The last hinged body of a robot's wrist carries the tool's reducer. Origin: the wrist centre; x forward, y left along the swing axis, z up.

- Left: reducer output, face at y = 92, 86 mm across, 20 M5 on a 72 circle, two 6 mm dowels at z = ±15.
- Right: bearing 40 × 62 × 12 at y = −49 to −61, on a fixed stub with a 50 mm collar inboard.
- Front: tool reducer seated at x = 106, pilot 64, 16 M3 on a 79 circle.
- Cross shaft along y at x = 79.7, on two bearings 10 × 30 × 9 at y = −21.3 to −30.3 and −56.3 to −65.3; its gears need oil, which a 14 × 30 × 7 shaft seal between the bearings keeps from the belt.
- Belt, 15 mm wide, centred at y = −80, under a separate cover on two M6 at x = 45, z = ±31; its tensioner is held by an M4 at x = 39, z = 4.9.
- Zeroing gauge, M8, through the left side at x = −49.5, z = 0; it feels a notch in the fixed wrist.
- Clear the fixed wrist: radius 58 at y = 30 to 86, 56 on to 90 for the heads of the reducer's case screws, 47 at −4, 37 at −24.
- 280 N m about the swing axis; 636 N, 303 mm ahead.
- Light; IP65; 1,500 a year.

Support on both sides of the fixed wrist means a fork. It hangs at the end of a long arm, so I cast it in A356-T6, in sand: one core forms the gear room and the cross shaft's bore, the other the support bearing's.

The left cheek is 16 mm thick. A ring groove sinks the screw heads and leaves 10 mm under them. Tightened as grade 8.8 on aluminium, they hold 20 × 4 kN × 0.15 × 36 mm = 432 N m by friction, against 280.

The right side is a plate milled flat at y = −70, which takes the cover and leaves the belt 2.5 mm outside it. Both bearing bores are cut from this face, so they can be bored parallel in one setting. The 62 mm bearing is pressed in and held by a circlip. The cross shaft's bore is 30.02 mm, so the shaft slides out for shimming.

A plugged port fills the gear room.

CAD program (build123d, mm):

```python
"""Swing housing."""

import functools
import math
from typing import NamedTuple
from build123d import *

WAYS = {"+X": (1, 0, 0), "-X": (-1, 0, 0), "+Y": (0, 1, 0), "-Y": (0, -1, 0), "+Z": (0, 0, 1), "-Z": (0, 0, -1)}


def facing(way, x=0, y=0, z=0, across=None):
    """A plane through x, y, z that looks that way."""
    return Plane((x, y, z), x_dir=WAYS[across or ("+Y" if "X" in way else "+X")], z_dir=WAYS[way])


def polar(r, angle, x=0, y=0):
    return x + r * math.cos(math.radians(angle)), y + r * math.sin(math.radians(angle))


def ring(pcd, count, start=0):
    return [polar(pcd / 2, start + 360 * k / count) for k in range(count)]


def flipped(points):
    """The same points, seen from the face that lies against theirs."""
    return [(u, -v) for u, v in points]


CENTRE = [(0, 0)]
PITCH = {3: 0.5, 4: 0.7, 5: 0.8, 6: 1, 8: 1.25, 10: 1.5, 12: 1.75, 16: 2, 20: 2.5}
CORE_DRILL = {3: 2.5, 4: 3.3, 5: 4.2, 6: 5, 8: 6.8, 10: 8.5, 12: 10.2, 16: 14}
CLEARANCE = {3: 3.4, 4: 4.5, 5: 5.5, 6: 6.6, 8: 9, 10: 11, 12: 13.5, 20: 22}
BEARINGS = {"6008": (40, 68, 15), "6908": (40, 62, 12), "6808": (40, 52, 7), "6906": (30, 47, 9), "6005": (25, 47, 12), "6000": (10, 26, 8), "6800": (10, 19, 5), "6200": (10, 30, 9)}
BEARINGS["6200 open"] = BEARINGS["6200"]
SHIM = 0.3
DOWELS = {10: 24, 4: 10}  # ISO 2338, diameter: length; half of it stands in each part
SMALL_PLUG, SMALL_PLUG_PITCH, SMALL_PLUG_LENGTH = 10, 1, 8  # DIN 906, taper thread
GAUGE_THREAD = (8, 5)
TIGHT = 0.01
SLIDING = 0.02
HOUSINGS = {number: od + (SLIDING if number in ("6008", "6808", "6906", "6005", "6000", "6200", "6200 open") else -TIGHT) for number, (_, od, _) in BEARINGS.items()}  # these are tight on their shafts, and slide in their bores


class Circlip(NamedTuple):
    d: float
    thick: float
    groove: float
    slot: float
    band: float
    lug: float
    gap: float
    eye: float


CROSS_CIRCLIP, SWING_CIRCLIP = Circlip(30, 1.2, 31.4, 1.3, 3, 4.8, 5.5, 2), Circlip(62, 2, 65, 2.15, 5.5, 7.3, 8.1, 2.5)  # DIN 472
DRAFT = 1.2
STOCK = 3  # on faces and seats that are machined
PRINT = 30  # how far a core stands out into the sand
LEAD = 0.6  # lead-in chamfer of seats


class Reducer(NamedTuple):
    od: float
    flange: float
    case_screws: list
    case_screw: int
    pilot: float
    pilot_length: float
    drum: float  # the case beyond its flange
    drum_length: float
    output: float
    length: float  # seat to output face
    output_screws: list
    output_screw: int
    core: float  # the input shaft inside the unit
    shoulder: float  # how far that reaches into the housing
    stub: float  # and where it stands out
    stub_length: float
    bore: float
    key: int
    ratio: float
    case_dowel: tuple  # diameter, place
    output_dowel: tuple


A5_REDUCER = Reducer(116, 40, ring(105, 16, 11.25), 4, 90, 6, 94, 42, 86, 46, ring(72, 20), 5, 30, 10 - SHIM, 20, 28, 0, 3, 47, (4, (52.5, 0)), None)
A6_REDUCER = Reducer(88, 32, ring(79, 16, 11.25), 3, 64, 4, 70, 33, 62, 35, ring(50, 8, 22.5), 5, 16, 5, 10, 17, 0, 3, 50, (4, (39.5, 0)), (4, polar(18.5, 11)))
HAND_CENTRES = 79.7
IDLER_AT = (42.5, 4.9)
IDLER_THROW = 3.5
IDLER_SCREW = (IDLER_AT[0] - IDLER_THROW, IDLER_AT[1])


class Bevel(NamedTuple):
    module: float
    teeth: int
    face: float
    bore: float
    hub: float
    back: float  # mounting distance
    hand: int  # of the spiral: 1 is right


SMALL_BEVEL = Bevel(1.25, 20, 5.5, 10, 18, 21, 1)
A5_SEAT = facing("+Y", y=46)
CHEEK_IN, CHEEK_OUT, CHEEK_R, CHEEK_SEAT = A5_SEAT.origin.Y + A5_REDUCER.length, 108, 57, 102
CHEEK_DOWELS, CHEEK_DOWEL = [(0, 15), (0, -15)], (6, 24)  # pull dowels: with them drawn, the fork comes off the A5 reducer
CHEEK_DOWEL_HOLE = CHEEK_DOWEL[0] - 0.02  # P7: these holes are open to the outside, and the fit alone keeps the dowels in
A5_GAUGE, A6_PLUG = facing("+Y", -49.5, 104), facing("+Y", 86, 76)
A6_SEAT = facing("+X", 106)
PLATE_IN, PLATE_OUT, SWING_BEARING_Y = -46, -70, -49
SIDE_OUTLINE = [(-3, 10, 36), (-3, -10, 36), (93, -10, 36), (93, 10, 36)]
SWING_ROWS = [(50, -56, -26, 9), (62, -58, 6, 19), (75, -58, 30, 29), (88, -56, 42, 38), (100, -50, 43, 43)]  # along, from, to, half height
COVER_SCREWS = [(45, 31), (45, -31)]
CROSS_BEARINGS = (SMALL_BEVEL.back + SHIM, SMALL_BEVEL.back + SHIM + 35)
SWING_CLIP = BEARINGS["6908"][2] - SWING_BEARING_Y
CROSS_END = CROSS_BEARINGS[1] + BEARINGS["6200"][2]
CROSS_CLIP = CROSS_END + SHIM  # a circlip here takes the thrust of the bevel


def hull(plane, circles, inset=0):
    """The outline that a band takes round circles (u, v, r)."""
    circles = [(u, v, r - inset) for u, v, r in circles]
    if len(circles) == 1:
        return Wire([Edge.make_circle(circles[0][2], plane.shift_origin(plane.from_local_coords(circles[0][:2])))])
    mu, mv = (sum(c[i] for c in circles) / len(circles) for i in (0, 1))
    circles.sort(key=lambda c: (math.atan2(c[1] - mv, c[0] - mu) + 0.001) % math.tau)
    pairs = list(zip(circles, circles[1:] + circles[:1]))
    normals = [math.degrees(math.atan2(b[1] - a[1], b[0] - a[0]) - math.acos((a[2] - b[2]) / math.dist(a[:2], b[:2]))) for a, b in pairs]
    on = lambda c, angle: plane.from_local_coords(polar(c[2], angle, c[0], c[1]))
    edges = []
    for k, (a, b) in enumerate(pairs):
        edges.append(Edge.make_three_point_arc(on(a, normals[k - 1]), on(a, normals[k - 1] + (normals[k] - normals[k - 1]) % 360 / 2), on(a, normals[k])))
        edges.append(Edge.make_line(on(a, normals[k]), on(b, normals[k])))
    return Wire(edges)


def oblong(u0, u1, v0, v1, r):
    return [(u, v, r) for u in (u0 + r, u1 - r) for v in (v0 + r, v1 - r)]


def prism(plane, circles, z0, z1):
    return Solid.extrude(Face(hull(plane.offset(z0), circles)), plane.z_dir * (z1 - z0))


def boss(plane, circles, up, down=0, edge=0, draft=DRAFT):
    """A cast body that tapers both ways from the plane, with its far edges rounded."""
    levels = sorted({-down, 0, up})
    solid = Solid.make_loft([hull(plane.offset(h), circles, abs(h) * math.tan(math.radians(draft))) for h in levels], ruled=True)
    rims = [e for e in solid.edges() if any(h and abs(plane.to_local_coords(e @ 0.5).Z - h) < 1e-4 for h in levels)]
    return solid.fillet(edge, rims) if edge else solid


def chain(points, place):
    """A closed outline: straight from point to point, and a smooth curve through the points of an inner list."""
    runs = [[place(p) for p in (run if isinstance(run, list) else [run])] for run in points]
    edges = []
    for run, after in zip(runs, runs[1:] + runs[:1]):
        edges += [Edge.make_spline(run)] if len(run) > 1 else []
        edges += [Edge.make_line(run[-1], after[0])] if (run[-1] - after[0]).length > 1e-6 else []
    return Wire(edges)


def half_section(profile, plane=Plane.XY):
    """The sketch (radius, height) of a body that is round about the plane's normal."""
    return Face(chain(profile, lambda p: plane.from_local_coords((p[0], 0, p[1]))))


def normal(plane):
    return Axis(plane.origin, plane.z_dir)


def turned(plane, profile):
    return Solid.revolve(half_section(profile, plane), 360, normal(plane))


def blend(casting, radius, body):
    """Adds a body to the casting that is being built, with a fillet where the two meet."""
    joined = casting.part + body
    add(joined.fillet(radius, new_edges(casting.part, body, combined=joined)), mode=Mode.REPLACE)


def rod(plane, d, z0, z1, at=(0, 0)):
    return Solid.make_cylinder(d / 2, z1 - z0, Plane(plane.from_local_coords((*at, z0)), x_dir=plane.x_dir, z_dir=plane.z_dir))


class Seat(NamedTuple):
    """A round cut from top down to floor: a bore, a spot face, or with an island a groove or a spigot."""
    name: str
    face: Plane
    d: float
    floor: float
    top: float = STOCK + 3
    at: list = CENTRE
    cored: float = 0  # the casting is hollow inside this
    island: float = 0
    fit: bool = False  # H7 or h7, with a lead-in at the height of mouth
    mouth: float = 0
    free: bool = False  # no wall stands round it

    def solids(self):
        r, i, c = self.d / 2, self.island / 2, LEAD * self.fit
        outside = [(r, self.mouth - c), (r + c, self.mouth), (r + c, self.top)] if c and not i else [(r, self.top)]
        inside = [(i - c, self.top), (i - c, self.mouth), (i, self.mouth - c)] if c and i else [(i, self.top)]
        return [turned(self.face.shift_origin(self.face.from_local_coords(p)), [(i, self.floor), (r, self.floor), *outside, *inside]) for p in self.at]


class Flat(NamedTuple):
    """A flat or pocket with four sides."""
    name: str
    face: Plane
    size: tuple
    top: float = STOCK + 3
    at: list = CENTRE
    corner: float = 10
    free: bool = False

    def solids(self):
        w, h = (s / 2 for s in self.size)
        return [prism(self.face, oblong(u - w, u + w, v - h, v + h, self.corner), 0, self.top) for u, v in self.at]


class Holes(NamedTuple):
    """Holes to a depth: "drill", "ream", "tap" (blind) or "tap through"."""
    name: str
    face: Plane
    at: list
    d: float
    depth: float
    kind: str = "drill"
    pitch: float = 0  # of a fine thread
    top: float = 0  # how far the metal may stand above the face
    sink: float = 0  # diameter of a countersink

    @property
    def lead(self):
        return self.pitch or PITCH[self.d]

    @property
    def drill(self):
        return self.d if "tap" not in self.kind else self.d - self.pitch if self.pitch else CORE_DRILL[self.d]

    @property
    def drill_depth(self):
        return self.depth + 2 * self.lead if self.kind == "tap" else self.depth

    def solids(self):
        core = [(self.drill / 2, -self.depth), (self.drill / 2, -self.drill_depth)] if self.kind == "tap" else []
        mouth = [(self.sink / 2 + self.top, self.top), (self.d / 2, (self.d - self.sink) / 2)] if self.sink else [(self.d / 2, self.top)]
        profile = [(0, self.top), *mouth, (self.d / 2, -self.depth), *core, (0, -self.drill_depth)]
        return [turned(self.face.shift_origin(self.face.from_local_coords(p)), profile) for p in self.at]

    def threads(self):
        return [{"male": False, "d": self.d, "pitch": self.lead, "from": self.face.from_local_coords((*p, 0)), "to": self.face.from_local_coords((*p, -self.depth))} for p in self.at]


class Groove(NamedTuple):
    """For a circlip in a bore, from its floor upward."""
    name: str
    face: Plane
    clip: Circlip
    floor: float
    at: list = CENTRE

    def solids(self):
        return [rod(self.face, self.clip.groove, self.floor, self.floor + self.clip.slot, p) for p in self.at]


def machine(cuts):
    """Takes the features off the piece that is being built."""
    for cut in cuts:
        add(cut.solids(), mode=Mode.SUBTRACT)


def dowel_hole(face, dowel, facing_it=False):
    d, point = dowel
    return Holes("dowel", face, flipped([point]) if facing_it else [point], d, DOWELS[d] / 2, "ream")


def reducer_seat(name, face, unit, cored, thread, span=0, past=1, top=STOCK + 3):
    return [Seat(f"{name} reducer face", face, span or unit.od + 4, 0, top, cored=cored, free=bool(span)),
            Seat(f"{name} reducer pilot", face, unit.pilot, -unit.pilot_length - past, cored=cored, fit=True),
            Holes(f"{name} reducer screws", face, unit.case_screws, unit.case_screw, thread, "tap"), dowel_hole(face, unit.case_dowel)]


def small_port(face, depth, kind="tap through", top=0):
    return Holes("small plug", face, CENTRE, SMALL_PLUG, depth, kind, SMALL_PLUG_PITCH, top)


def gauge_port(face, depth, d=14):
    return [Seat("zeroing gauge seat", face, d, 0, top=8), Holes("zeroing gauge", face, CENTRE, GAUGE_THREAD[0], depth, "tap through")]


SIDE_FACE, CHEEK_FACE = facing("-Y", y=PLATE_OUT), facing("+Y", y=CHEEK_SEAT)
CROSS_CORE, SWING_CORE = 24, 50


@functools.cache
def swing_skin():
    front, hub = A6_SEAT.origin.X, A6_REDUCER.od / 2
    ends = sorted(u + math.copysign(r, u) for u, _, r in SIDE_OUTLINE[1:3])
    bow = boss(Plane.XY, oblong(-160, front - 3, -60, CHEEK_OUT + 0.6, 66), 62, 62) - boss(Plane.XY, oblong(-180, 76, -80, CHEEK_IN - STOCK, 24), 64, 64, draft=-DRAFT)
    fork = bow & prism(facing("+Y"), [(0, 0, CHEEK_R), (100, 0, 39)], 0, 120) & boss(Plane.XY, oblong(-90, 140, 23.5, 140, 3), 70, 70)
    rims = [e for e in fork.edges() if e.length > 15 and (abs((e @ 0.5).Z) > 38.5 or (e @ 0.5).X < -20) and abs((e @ 0.5).Z) > 1 and ((e @ 0.5).Y > 100 or (e @ 0.5).X > 80 and (e @ 0.5).Y > 26)]
    with BuildPart() as skin:
        add(prism(facing("-Y"), SIDE_OUTLINE, -PLATE_IN - 2, -PLATE_OUT + 5) & boss(Plane.XY, oblong(ends[0] + 0.1, ends[1] - 0.1, PLATE_OUT - STOCK - 0.5, PLATE_IN, 2), 60, 60))
        blend(skin, 6, Solid.make_loft([Wire([Edge.make_ellipse((y1 - y0) / 2, high, facing("+X", x, (y0 + y1) / 2))]) for x, y0, y1, high in SWING_ROWS]))
        add(turned(facing("-Y", HAND_CENTRES), [(0, -2), (21, 0), (24, 52), (0, 52)]))  # boss for the cross shaft
        add(turned(facing("+X"), [(0, 84), (hub - 9, 86), (hub, 96), (hub, front + 6), (0, front + 6)]) & boss(Plane.XY, oblong(60, front + STOCK + 0.5, -60, 60, 3), 60, 60))
        add(fork.fillet(4, rims))
    return skin.part


def swing_core():
    pilot, front = A6_REDUCER.pilot / 2 - STOCK, A6_SEAT.origin.X
    with BuildPart() as core:
        revolve(half_section([(0, 73), (11, 73), (19, 82), (pilot, 98), (pilot, front + PRINT), (0, front + PRINT)], facing("+X")), Axis.X)
        add(rod(facing("-Y", HAND_CENTRES), CROSS_CORE, 0, PRINT - PLATE_OUT))
    return [core.part, rod(facing("-Y"), SWING_CORE, -PLATE_IN - 14, PRINT - PLATE_OUT)]


SWING_CUTS = [
    Flat("cover face", SIDE_FACE.shift_origin((43, PLATE_OUT, 0)), (180, 100), free=True),
    Seat("way for the trunnion", SIDE_FACE, 56, PLATE_OUT - PLATE_IN - 1, cored=SWING_CORE),
    Seat("A5 support bearing", SIDE_FACE, HOUSINGS["6908"], PLATE_OUT - SWING_BEARING_Y, cored=56, fit=True),
    Seat("way for the bevel", SIDE_FACE, 28, PLATE_OUT + 6, at=[(HAND_CENTRES, 0)], cored=CROSS_CORE),
    Seat("cross shaft bearings", SIDE_FACE, HOUSINGS["6200"], PLATE_OUT + CROSS_BEARINGS[0], at=[(HAND_CENTRES, 0)], cored=28, fit=True),
    Groove("cross shaft circlip", SIDE_FACE, CROSS_CIRCLIP, PLATE_OUT + CROSS_CLIP, [(HAND_CENTRES, 0)]), Groove("support bearing circlip", SIDE_FACE, SWING_CIRCLIP, PLATE_OUT + SWING_CLIP),
    Holes("cover screws", SIDE_FACE, COVER_SCREWS, 6, 12, "tap"), Holes("idler screw", SIDE_FACE, [IDLER_SCREW], 4, 11, "tap"),
    Seat("oil plug seat", A6_PLUG, 14, 0, top=24), small_port(A6_PLUG, SMALL_PLUG_LENGTH + 2, "tap"), Holes("oil way", A6_PLUG, CENTRE, 8, 59),
    *gauge_port(A5_GAUGE, A5_GAUGE.origin.Y - CHEEK_IN + 1, 12),
    Seat("screw groove", CHEEK_FACE, 83, 0, top=8, island=61),
    Holes("A5 output screws", CHEEK_FACE, A5_REDUCER.output_screws, CLEARANCE[5], CHEEK_SEAT - CHEEK_IN + 1),
    Holes("dowels", facing("+Y", y=CHEEK_OUT), CHEEK_DOWELS, CHEEK_DOWEL_HOLE, CHEEK_OUT - CHEEK_IN + 1, "ream", top=1),
    *(Flat("inner face of the cheek", facing(way, -8, CHEEK_IN - 10, 0).offset(-1), (142, 20), top=60, corner=9.5) for way in ("+Z", "-Z")),
    Seat("A6 reducer face", A6_SEAT, A6_REDUCER.od + 2, 0, cored=A6_REDUCER.pilot - 2 * STOCK),
    *reducer_seat("A6", A6_SEAT, A6_REDUCER, A6_REDUCER.pilot - 2 * STOCK, 9)[1:]]

with BuildPart() as swing:
    add(swing_skin())
    add(swing_core(), mode=Mode.SUBTRACT)
    machine(SWING_CUTS)

result = swing.part
```
